Half of a shear's counterweight is this part, which should pull with about 225 N m on the blade arm, its centre of mass some 725 mm behind the pivot when the arm is open. It lies against the table side of a 25 mm thick bar and is clamped by two M16 screws, 105 mm apart, that come through the outer slab and a slot in the bar and reach 17 mm beyond the bar; the slot's line falls 14° to the rear, and its middle is 721 mm behind and 177 mm above the pivot. The tail swings at waist to chest height beside people in a workshop, fitters have a hoist that takes an M10 eye bolt, and 200 are needed a year.

A moment of 225 N m at 725 mm calls for about 32 kg. Mild steel is cheap mass, so the slab is flame-cut from 55 mm S235 plate, 360 mm long and up to 244 mm deep. That is 73,900 mm² × 55 mm × 7.85 g/cm³ = 32 kg.

- The two M16 threads are 88 mm below the top edge. The centre of mass lies within 20 mm of the point midway between them, so the slab hardly tries to turn on its clamp.
- The threads are 27 mm deep and blind. The screws find their 17 mm of hold, and the outer face stays closed.
- An M10 thread in the top edge, 185 mm from the front, stands over the centre of mass, so the slab hangs level from its eye.
- All corners of the outline are rounded to 20 mm, because people pass the tail at body height. The flame leaves the long edges round both faces sharp enough to cut, so they have a chamfer of 2 mm, ground all round, which costs only some 0.03 kg.

The part in FreeCAD (millimetres):

```python
"""Inner weight."""

import FreeCAD as App
import Part
from FreeCAD import Vector

PITCH = {5: 0.8, 6: 1, 8: 1.25, 10: 1.5, 12: 1.75, 16: 2, 20: 2.5}  # ISO 261 coarse
LIFTING_THREAD = (10, 20)  # for a DIN 580 eye bolt: diameter, depth
WEIGHT_T = 55
WEIGHT_OUTLINE = ((0, 0), (0, 163), (240, 244), (360, 178), (360, 0))  # back and down from the upper front corner
WEIGHT_BOLTS = (125, 230)
WEIGHT_BOLT_DOWN = 88
WEIGHT_EYE = 185  # over each slab's centre of mass
X = Vector(1, 0, 0)
Z = Vector(0, 0, 1)


def hole(at, along, d, depth):
    return Part.makeCylinder(d / 2, depth, at, along)


def blind_hole(at, along, d, depth):
    """A hole that ends in the point of a 118 degree drill."""
    point = Part.makeCone(d / 2, 0, 0.3 * d, at + along * depth, along)
    return hole(at, along, d, depth).fuse(point)


def tap_drill(m):
    return round(m - PITCH[m], 1)


def tapped(at, along, m, depth):
    """A blind thread, drilled three pitches deeper."""
    drilled = blind_hole(at, along, tap_drill(m), depth + 3 * PITCH[m])
    return drilled.fuse(hole(at, along, m, depth))


def weight_slab():
    """Origin: its upper front corner on the table's side. Drawn level; on the open arm its top edge falls 14 degrees to the rear."""
    points = [Vector(0, back, -down) for back, down in WEIGHT_OUTLINE]
    side = Part.Face(Part.makePolygon(points + points[:1]))
    slab = side.extrude(X * WEIGHT_T)
    corners = [e for e in slab.Edges if abs(e.CenterOfMass.x - WEIGHT_T / 2) < 0.001]
    slab = slab.makeFillet(20, corners)
    rims = [e for e in slab.Edges if abs(e.CenterOfMass.x - WEIGHT_T / 2) > 1]
    slab = slab.makeChamfer(2, rims)  # ground, since the flame leaves them sharp
    return slab.cut(tapped(Vector(WEIGHT_T / 2, WEIGHT_EYE, 0), -Z, *LIFTING_THREAD))


part = weight_slab()
for back in WEIGHT_BOLTS:
    part = part.cut(tapped(Vector(WEIGHT_T, back, -WEIGHT_BOLT_DOWN), -X, 16, 27))

result = part.removeSplitter()
Part.show(result)
```
